Walls are this part's business. It stands outside one rotor of a toy quadcopter and must touch first, even when the aircraft leans 25 degrees toward the wall.

Origin on the rotor axis at floor level, +x outward, mm. The rotor pod is 17 in radius at its seam, z 19. Just under the seam the lower shell has three notches, all from z 16.6 up: one 6.7 wide on +x, and two 5.8 wide at ±52.5°. The upper shell closes them. A 1.4 mm screw passes upward at x 13.2. The part must come off outward once that is undone.

Blade tips run at radius 67.5, up to about z 50 in flight, and no part of a blade is lower than z 40. Stay below z 38 and within a radius of 100. A wall pushes inward with 5 N at the outermost point. Every gram counts, with four on each aircraft and 800,000 a year.

An open bow on three spokes covers the outward side for little mass. I mould it in PP, which bends in a crash instead of cracking.

The bow is a 3 mm round bar at radius 83 and z 24. It reaches 17 mm beyond the blade tips, enough for a lean of about 33 degrees. Kept low, near the spokes' roots at z 17.5, it hardly bends them in a level push. At 25 degrees, 2.1 N of the 5 bends the middle spoke down: 2.1 x 52 / 10 mm³, about 11 MPa. It doesn't shield fingers from the blades.

The spokes are upright ovals, up to 8 mm deep and just over 2 wide, since a push from below bends them hardest. They thin toward the bow. The middle one has an open eye near its root.

A collar hugs the pod over 120 degrees. A screwed tongue, 6.4 x 2.4 mm, and two toes slide into the notches, so the seam resists tilting.

CAD program (CadQuery, mm):

```python
"""Guard. About the rotor's axis, with its middle spoke along +x."""

import math
import cadquery as cq

ARM = 110  # centre to rotor axis
SEAM = 19  # height of the joint between the shells
DRAFT = 1
ARM_ROWS = [(22, 15.4, 10.6, 8), (27, 15, 10.2, 7.8), (36, 14.1, 9.3, 7.3), (50, 12.4, 8, 6.6), (64, 10.6, 7.5, 6.4), (76, 10.2, 8.3, 6.8), (86, 11.2, 11.8, 9.9), (94, 13.6, 15, 13.9), (101, 15.8, 16.4, 15.7), (106, 16.7, 16.6, 16), (ARM, 17, 16.6, 16)]
POD_R = ARM_ROWS[-1][1]
CLEAR = 1.8
POD_SCREW = 13.2
GUARD_R, GUARD_ANGLE, GUARD_BAR, GUARD_CORNER = 83, 54, 3, 3
GUARD_LOW, GUARD_HIGH, GUARD_RISE = 17.5, 24, (34, 76)  # heights of the bars, and the radii between which they climb: a bumper for walls, below the blades
SIDE_SPOKE, MIDDLE_SPOKE = (2.2, 8), (2.3, 6.8)  # width and depth at the root
MIDDLE_BAR, SPOKE_TAPER = 2.5, 1.4  # the middle spoke's round end, and the power by which all three thin toward the bow
COLLAR_WALL, COLLAR_HALF, COLLAR_ANGLE = 2.6, 4.2, 60
EYE_AT, EYE_D, EYE_BORE, EYE_HIGH, EYE_TAB = 26, 12, 8.2, 7, 3
TONGUE_WIDE, TONGUE_THICK = 6.4, 2.4
TOE_Y = 11.7


def tan(degrees):
    return math.tan(math.radians(degrees))


def polar(radius, degrees):
    return radius * math.cos(math.radians(degrees)), radius * math.sin(math.radians(degrees))


TONGUE_Z = SEAM - TONGUE_THICK


def climb(at, run):
    """How much of that S-curve's height is gained at a place on its run, and its slope there for each millimetre of height."""
    t = min(max((at - run[0]) / (run[1] - run[0]), 0), 1)
    return t * t * (3 - 2 * t), 6 * t * (1 - t) / (run[1] - run[0])


def spoke(start, root, bar):
    """A spoke along +x as far as it climbs: an upright oval at its root, which tapers to a round bar."""
    end = GUARD_RISE[1]
    ovals = []
    for k in range(9):
        r = start + (end - start) * k / 8
        z = GUARD_LOW + (GUARD_HIGH - GUARD_LOW) * climb(r, GUARD_RISE)[0]
        wide, deep = [(size + (bar - size) * (k / 8) ** SPOKE_TAPER) / 2 for size in root]
        ovals.append(cq.Wire.makeEllipse(deep, wide, cq.Vector(r, 0, z), cq.Vector(1, 0, 0), cq.Vector(0, 0, 1)))
    return cq.Workplane(obj=cq.Solid.makeLoft(ovals))


inner = POD_R + 0.2
centre = GUARD_R - GUARD_CORNER
bend, turn = math.sqrt(centre**2 - GUARD_CORNER**2), GUARD_ANGLE - math.degrees(math.asin(GUARD_CORNER / centre))
side, middle = spoke(inner + 1, SIDE_SPOKE, GUARD_BAR), spoke(EYE_AT + EYE_D / 2 - 1.2, MIDDLE_SPOKE, MIDDLE_BAR)

# the collar, which hugs the pod
low, high = GUARD_LOW - COLLAR_HALF, GUARD_LOW + COLLAR_HALF
collar = (
    cq.Workplane("XZ")
    .polyline([(inner + 0.2, low), (inner + COLLAR_WALL - 0.7, low), (inner + COLLAR_WALL, GUARD_LOW), (inner + COLLAR_WALL - 0.7, high), (inner + 0.2, high), (inner, GUARD_LOW)])
    .close()
    .revolve(2 * COLLAR_ANGLE, (0, 0, 0), (0, 1, 0))
    .rotate((0, 0, 0), (0, 0, 1), -COLLAR_ANGLE)
)

# the bow, with the ends of the side spokes
rail = (
    cq.Workplane("XY", origin=(0, 0, GUARD_HIGH))
    .moveTo(*polar(GUARD_RISE[1], -GUARD_ANGLE))
    .lineTo(*polar(bend, -GUARD_ANGLE))
    .tangentArcPoint(polar(GUARD_R, -turn), relative=False)
    .threePointArc((GUARD_R, 0), polar(GUARD_R, turn))
    .tangentArcPoint(polar(bend, GUARD_ANGLE), relative=False)
    .lineTo(*polar(GUARD_RISE[1], GUARD_ANGLE))
)
bow = (
    cq.Workplane(cq.Plane((*polar(GUARD_RISE[1], -GUARD_ANGLE), GUARD_HIGH), (0, 0, 1), (*polar(1, -GUARD_ANGLE), 0)))
    .circle(GUARD_BAR / 2)
    .sweep(rail)
)
middle_end = (
    cq.Workplane(cq.Plane((GUARD_RISE[1], 0, GUARD_HIGH), (0, 0, 1), (1, 0, 0)))
    .circle(MIDDLE_BAR / 2)
    .extrude(GUARD_R - GUARD_RISE[1])
)

# the web where the middle spoke meets the bow
web = (
    cq.Workplane("XY", origin=(0, 0, GUARD_HIGH))
    .polyline([(GUARD_R - 7, 0), (GUARD_R - 0.3, -6), (GUARD_R - 0.3, 6)])
    .close()
    .extrude(0.7, both=True)
)

# the eye, drafted both ways from the parting
bore, rim, low, high = EYE_AT + EYE_BORE / 2, EYE_AT + EYE_D / 2, GUARD_LOW - EYE_HIGH / 2, GUARD_LOW + EYE_HIGH / 2
eye = (
    cq.Workplane("XZ")
    .polyline([(bore + 0.1, low), (rim - 0.1, low), (rim, GUARD_LOW), (rim - 0.1, high), (bore + 0.1, high), (bore, GUARD_LOW)])
    .close()
    .revolve(360, (EYE_AT, 0, 0), (EYE_AT, 1, 0))
)
# its neck
neck = (
    cq.Workplane("XY", origin=(inner + 2.6, 0, GUARD_LOW))
    .rect(3, EYE_BORE - 1.5)
    .extrude(EYE_HIGH / 2 - 0.2, both=True, taper=DRAFT)
)
# and its tab
tab = (
    cq.Workplane("XY", origin=(EYE_AT - EYE_BORE / 4, 0, GUARD_LOW))
    .slot2D(EYE_BORE / 2 + EYE_TAB, EYE_TAB)
    .extrude(EYE_TAB / 4, both=True)
)

# the tongue and the two toes, which the shells grip in their seam
toe = (
    cq.Workplane("XY", origin=(0, 0, TONGUE_Z))
    .polyline([(TOE_Y / tan(COLLAR_ANGLE), TOE_Y), (math.sqrt((inner + 1) ** 2 - TOE_Y**2), TOE_Y), polar(inner + 1, COLLAR_ANGLE)])
    .close()
    .extrude(TONGUE_THICK)
)
tongue = (
    cq.Workplane("XY", origin=(POD_SCREW, 0, TONGUE_Z))
    .moveTo(inner + 1 - POD_SCREW, -TONGUE_WIDE / 2)
    .lineTo(0, -TONGUE_WIDE / 2)
    .threePointArc((-TONGUE_WIDE / 2, 0), (0, TONGUE_WIDE / 2))
    .lineTo(inner + 1 - POD_SCREW, TONGUE_WIDE / 2)
    .close()
    .moveTo(0, 0)
    .circle(CLEAR / 2)
    .extrude(TONGUE_THICK)
)

guard = (
    collar
    .union(side.rotate((0, 0, 0), (0, 0, 1), -GUARD_ANGLE))
    .union(side.rotate((0, 0, 0), (0, 0, 1), GUARD_ANGLE))
    .union(middle)
    .union(bow)
    .union(middle_end)
    .union(web)
    .union(eye)
    .union(neck)
    .union(tab)
    .union(toe)
    .union(toe.mirror("XZ"))
    .union(tongue)
)

result = guard
```
